At the very end of a small drone's fuselage, this part closes the tail and carries the rudder's lower bearing. It fits the flat rear face of the tail body, an oval 24 mm wide that reaches 16 mm above and 13 mm below a 14.2 mm socket at the datum, 12 mm deep, which opens into the body's hollow; the rudder turns on an upright 6 mm shaft 25 mm behind that face, in a flanged bush 8 mm across whose flange rests 18.2 mm above the datum. The rudder's foot, just above, is 11 mm thick at the shaft and tapers to a thin edge 51 mm behind it. Air loads the bush sideways with about 3 N, nothing limits the part to the rear, and 30 a year are needed.

With 3 N on the bush, alignment and a clean outline matter more than strength. The cone plugs in with a 14 mm spigot 12 mm long, which centres it and gives over 500 mm² of glue area besides the flat face.

From the oval the body tapers to a narrow tip 78 mm behind the face. Its top would be too slim to hold a bearing, so a bar 11 mm wide and 9 mm deep runs back from the face to the shaft. The bush's 8 mm seat is bored 12 mm deep, deeper than the bush, so the shaft's end can't bottom.

Under the rudder I add a pad 7 mm thick with the rudder's own outline, 0.5 mm larger at the nose and some 8 mm longer behind. It covers the foot when the rudder is straight and surrounds the seat with material. An 11 mm bore, 30 mm deep from the spigot's end, takes out weight. PA12 powder printing suits the free shape, and needs no mould for 30 pieces.

The model, in FreeCAD:

```python
"""Tail cone, in the aircraft's coordinates: y runs aft and z up, and the datum, the middle of the socket's mouth, is at (0, 1880, 181)."""

import FreeCAD as App
import Part
from FreeCAD import Vector

GLUE = 0.1  # bond line
RUDDER_Y = 1905
HINGE_R = 5.5
TAIL_EDGE = 0.6
FIN = dict(x=(222, 485), lead=(-164, -96), trail=(52, 64), spar=-49, servo=275)
RUDDER_Z = (200.5, 497)
BUSH = (8, 6, 12, 1)
END_PLAY = 0.3  # gap between the bush's flange and the rudder's foot
TAIL_BODY = [(1815, 17, 160, 194), (1845, 15.5, 162, 195), (1880, 12, 168, 197), (1920, 7.5, 179, 198.5), (1958, 1.5, 193, 199)]
CONE_Y = 1880


def slab(x0, x1, y0, y1, z0, z1):
    return Part.makeBox(x1 - x0, y1 - y0, z1 - z0, Vector(x0, y0, z0))


def bar(d, start, end):
    way = Vector(*end) - Vector(*start)
    return Part.makeCylinder(d / 2, way.Length, Vector(*start), way)


def control_section(trail, inset):
    r, edge = HINGE_R - inset, TAIL_EDGE * (not inset) or 0.4
    end = trail if not inset else trail * (r - edge) / (HINGE_R - TAIL_EDGE)
    nose = Part.Arc(Vector(r, 0, 0), Vector(0, -r, 0), Vector(-r, 0, 0)).toShape()
    sides = Part.makePolygon([Vector(-r, 0, 0), Vector(-edge, end, 0), Vector(edge, end, 0), Vector(r, 0, 0)])
    return Part.Face(Part.Wire([nose, *sides.Edges]))


def tail_tube(rows, inset=0):
    ellipses = []
    for y, w, z0, z1 in rows:
        middle = Vector(0, y, (z0 + z1) / 2)
        low = middle - Vector(0, 0, (z1 - z0) / 2 - inset + 0.001)
        side = middle - Vector(w - inset, 0, 0)
        ellipses.append(Part.Wire([Part.Ellipse(low, side, middle).toShape()]))
    return Part.makeLoft(ellipses, True, False, False, 8)


top = RUDDER_Z[0] - END_PLAY - BUSH[3]

foot = control_section(FIN["trail"][0], -0.5).translated(Vector(0, RUDDER_Y, top - 7)).extrude(Vector(0, 0, 7))
rib = foot.fuse(slab(-5.5, 5.5, CONE_Y - 5, RUDDER_Y, top - 9, top)).removeSplitter()

cone = tail_tube(TAIL_BODY).fuse(rib)
cone = cone.common(slab(-50, 50, CONE_Y + GLUE, 2000, 0, top))
cone = cone.fuse(bar(14, (0, CONE_Y - 12, 181), (0, CONE_Y + 1, 181)))
cone = cone.cut(bar(BUSH[0], (0, RUDDER_Y, top - 12), (0, RUDDER_Y, top)))
cone = cone.cut(bar(11, (0, CONE_Y - 12, 181), (0, CONE_Y + 18, 181)))

result = cone
Part.show(result)
```
